This part carries a robot's hand on the output of its wrist-bend reducer. Datum is the centre of the reducer's output face; x runs toward the hand.

Reducer: carrier 125 mm across, twelve M10 threads on a 100 mm circle, an 8 mm diamond pin at x 34, and a 28 mm centre hole to be closed over a 36 x 3 mm O-ring. Hand: a flat 20 mm ahead of the datum, from x 95 to 150, with M12 threads at x 109 and 135, y ±20 and ±58, and two 12 mm pins at x 128, y ±39, standing 16 mm out; the one at y 39 has a diamond head.

The wrist passes 8 mm behind the datum, and a motor lies 26 mm ahead of it up to x 95. A 6 mm gauge hole goes at radius 103.5 mm, -34°. Peak torque is 2.4 kN m; the 1,471 N payload, 450 mm out, can also pull along the joint's axis. 200 a year, indoors.

Between wrist and motor there is little depth, so a flat plate suits best. I cut it by laser from 25 mm C45, then drill and mill it. It is a disc 210 mm across with a tongue 144 mm wide, blended by 30 mm radii.

A recess 125 mm across and 4 mm deep centres it on the carrier; its solid middle closes the centre hole. That puts the plate's faces 4 mm clear of the wrist and 5 mm clear of the motor. All screw heads are therefore sunk: M10 from the motor's side, M12 from the wrist's.

The tongue is milled to 24 mm to meet the hand's flat. With the payload pulling along the axis, the first row of screws sees 1,471 x 0.34 = 500 N m. Counting only the 64 mm of solid width between counterbores, that is 82 MPa.

Should the M12 screws slip at peak torque, the two pins, 78 mm apart, take about 22 kN each with the load 450 mm out.

The part in FreeCAD (millimetres):

```python
"""Swing plate. z = 0 is its face on the wrist's side, 4 mm behind the datum; z runs toward the motor."""

import math
import FreeCAD as App
import Part
from FreeCAD import Vector

CLEAR = {3: 3.4, 5: 5.5, 6: 6.6, 8: 9, 10: 11, 12: 13.5, 16: 17.5, 20: 22}
COUNTERBORE = {5: 10, 6: 11, 8: 15, 10: 18, 12: 20, 16: 26, 20: 33}
SMALL_DOWEL = (8, 20)  # diameter and length of the pin that clocks the plate on the carrier
WRIST_MASTERING_PIN = 6
J5_CARRIER, J5_CARRIER_RING, J5_DOWELS = 125, (12, 10, 100), [(34, 0)]  # ring: count, thread, circle
OUTPUT_RECESS = 4  # each carrier stands so deep in its link
DOWEL_D = 12
SWING_D, SWING_T, TONGUE_W, TONGUE_TO = 210, 25, 144, 150
TONGUE_T, TONGUE_SCREWS = 24, [(x, y) for x in (109, 135) for y in (-58, -20, 20, 58)]
TONGUE_DOWELS, TONGUE_DOWEL_OUT = [(128, -39), (128, 39)], 16  # they take the joint's torque should the screws slip
J5_MASTERING = (103.5, -34)
HAND_FROM = 95
UP, DOWN = Vector(0, 0, 1), Vector(0, 0, -1)  # the way a machined face looks


def ring(pattern, start=0.5):
    """The spots of a screw ring."""
    count, _, circle = pattern
    return [polar(circle / 2, 360 / count * (i + start)) for i in range(count)]


def polar(radius, angle):
    return radius * math.cos(math.radians(angle)), radius * math.sin(math.radians(angle))


def bore(way, spot, d, depth, above=3):
    """The room of a round hole that goes in against the way its face looks."""
    return Part.makeCylinder(d / 2, depth + above, spot + way * above, way * -1)


def sunk(way, spots, thread, depth):
    """Counterbored holes for cap screws."""
    cutters = []
    for spot in spots:
        cutters.append(bore(way, spot, CLEAR[thread], depth + 1))
        cutters.append(bore(way, spot, COUNTERBORE[thread], thread + 1, 12))
    return cutters


def dowel_hole(way, spot, d, depth, point=140):
    """A blind reamed hole; point is the drill's angle."""
    cone = d / 2 * math.tan(math.radians(90 - point / 2))
    tip = Part.makeCone(d / 2, 0, cone, spot - way * depth, way * -1)
    return bore(way, spot, d, depth).fuse(tip)


def swing_outline():
    r, end, side = SWING_D / 2, TONGUE_TO - 0.5, TONGUE_W / 2
    neck, corner = 30, 4
    neck_x = math.sqrt((r + neck) ** 2 - (side + neck) ** 2)
    disc_x, disc_y = neck_x * r / (r + neck), (side + neck) * r / (r + neck)
    bulge = corner * (1 - math.sqrt(0.5))

    def flank(s):
        """One side of the tongue, from the disc to the tongue's end."""
        centre = Vector(neck_x, s * (side + neck), 0)
        on_disc = Vector(disc_x, s * disc_y, 0)
        on_side = Vector(neck_x, s * side, 0)
        inward = (on_disc + on_side) * 0.5 - centre
        middle = centre + inward * (neck / inward.Length)
        side_end = Vector(end - corner, s * side, 0)
        return [
            Part.Arc(on_disc, middle, on_side).toShape(),
            Part.LineSegment(on_side, side_end).toShape(),
            Part.Arc(side_end, Vector(end - bulge, s * (side - bulge), 0), Vector(end, s * (side - corner), 0)).toShape(),
        ]

    disc = Part.Arc(Vector(disc_x, disc_y, 0), Vector(-r, 0, 0), Vector(disc_x, -disc_y, 0)).toShape()
    tongue_end = Part.LineSegment(Vector(end, -side + corner, 0), Vector(end, side - corner, 0)).toShape()
    return Part.Face(Part.Wire([disc, *flank(-1), tongue_end, *reversed(flank(1))]))


# carrier seat, with a lead-in at its mouth
seat_r, lead = J5_CARRIER / 2, 0.8
carrier_seat = Part.makeCylinder(seat_r, OUTPUT_RECESS - lead, Vector(0, 0, lead)).fuse(
    Part.makeCone(seat_r + lead + 1, seat_r, lead + 1, Vector(0, 0, -1))
)

# tongue face
face_l, face_w = 70, TONGUE_W + 30
tongue_face = Part.makeBox(face_l, face_w, 16, Vector(HAND_FROM + 33 - face_l / 2, -face_w / 2, TONGUE_T))

SWING_CUTS = [
    carrier_seat,
    # tongue screws
    *sunk(DOWN, [Vector(x, y, 0) for x, y in TONGUE_SCREWS], 12, SWING_T),
    tongue_face,
    # tongue dowels
    *[dowel_hole(UP, Vector(x, y, SWING_T), DOWEL_D, SWING_T - TONGUE_T + TONGUE_DOWEL_OUT + 0.5) for x, y in TONGUE_DOWELS],
    # mastering hole
    bore(UP, Vector(*polar(*J5_MASTERING), SWING_T), WRIST_MASTERING_PIN, SWING_T + 1),
    # carrier dowel
    *[dowel_hole(DOWN, Vector(x, y, OUTPUT_RECESS), SMALL_DOWEL[0], SMALL_DOWEL[1] / 2 + 1) for x, y in J5_DOWELS],
    # carrier screws
    *sunk(UP, [Vector(x, y, SWING_T) for x, y in ring(J5_CARRIER_RING)], J5_CARRIER_RING[1], SWING_T),
]

plate = swing_outline().extrude(Vector(0, 0, SWING_T))
for cutter in SWING_CUTS:
    plate = plate.cut(cutter)

result = plate.removeSplitter()
Part.show(result)
```
